At the tail of a robot, two flat copper pads meet a charging station's sprung contacts, which press with 20 N each at 54.6 V and 5 A. This part carries the pads and insulates them. From the point midway between them, on the face they lie on, their centres are 21 mm to each side; each pad is 34 mm wide and 26 high. Two M4 screws per pad, 6.5 mm above and below its centre, run through bought brass sleeves, 6 mm outside and 20 mm long, to cable lugs behind. A steel bridge lies 16 mm above the datum, with clearance holes for M4 screws 36 mm to each side and 13 mm behind the face; 8 mm of each screw comes through. The body's opening is 90 x 34 mm. Needed yearly: 500.

The block must insulate, hold its shape, take threads and not feed a fire, for it holds live joints while the robot charges unattended. Acetal bar does the first three, but it burns readily (UL 94 HB). The block is therefore made of polyetherimide (PEI) bar, which does all four and is rated V-0. Threadlocker can crack PEI, so the bridge's screws go in dry. At this simple shape it only needs sawing, milling to depth, drilling and tapping.

It is 88 mm wide and 32 high, 1 mm clear of the opening all round, with 8 mm between the pads. Pad, sleeve and lug must be clamped metal on metal. If the plastic were in that clamp, it would creep and the joint would loosen and heat up. At a depth of 20 mm, exactly the length of the sleeves, a block cut 0.1 mm over, or a sleeve 0.1 mm short, puts the plastic in the clamp. The block is therefore 19.7 ± 0.1 mm deep, and the difference lies at the back. Sleeves of 20 ± 0.1 mm then always stand at least 0.1 mm proud, and at most 0.5 mm. The pads can shift by that much in the block, which does no harm: the station's sprung contacts press them against its face.

The sleeve holes are 6.1 mm, with a lead-in on the pad side. Two M4 threads, 13 mm deep, go in from the top face, which lies against the bridge. They take the 8 mm of screw with room left, and at 36 mm out they pass well clear of the sleeves.

CAD program (CadQuery, mm):

```python
"""Contact block, drawn in the robot's place: the point midway between the pads, on their face, is at (-450, 0, 79). +x leads into the robot, and z is up."""

import cadquery as cq


def both_sides(points):
    return [(x, side * y) for side in SIDES for x, y in points]


SIDES = (-1, 1)
PITCH = {3: 0.5, 4: 0.7, 5: 0.8, 6: 1, 8: 1.25, 10: 1.5}
LEAD_IN = 0.5
CONTACT_Z, CONTACT_BLOCK = 79, (19.7, 88, 32)  # PEI bar, V-0; its depth, held to 0.1, leaves the 20 mm sleeves proud at the back
CONTACT_X = -450
CONTACT_Y = 21
CONTACT_SCREWS = (-6.5, 6.5)
CONTACT_MOUNTS, CONTACT_THREAD = both_sides([(CONTACT_X + 13, 36)]), 13
CONTACT_SLEEVE_SEAT = 6.1


def tapped(body, d, depth, top, at):
    """Blind threads down from the top, drilled two pitches deeper."""
    return (
        body.copyWorkplane(cq.Workplane("XY", origin=(0, 0, top)))
        .pushPoints(at)
        .hole(d, depth)
        .pushPoints(at)
        .hole(round(d - PITCH[d], 1), depth + 2 * PITCH[d])
    )


def contact_screws():
    return [(s * CONTACT_Y, CONTACT_Z + v) for s in SIDES for v in CONTACT_SCREWS]


depth, w, h = CONTACT_BLOCK
block = (
    cq.Workplane("XY", origin=(CONTACT_X + depth / 2, 0, CONTACT_Z))
    .box(depth, w, h)
    .copyWorkplane(cq.Workplane("YZ", origin=(CONTACT_X + depth, 0, 0)))
    .pushPoints(contact_screws())
    .hole(CONTACT_SLEEVE_SEAT)
    .faces("<X")
    .edges("%CIRCLE")
    .chamfer(LEAD_IN)
)
block = tapped(block, 4, CONTACT_THREAD, CONTACT_Z + h / 2, CONTACT_MOUNTS)

result = block
```
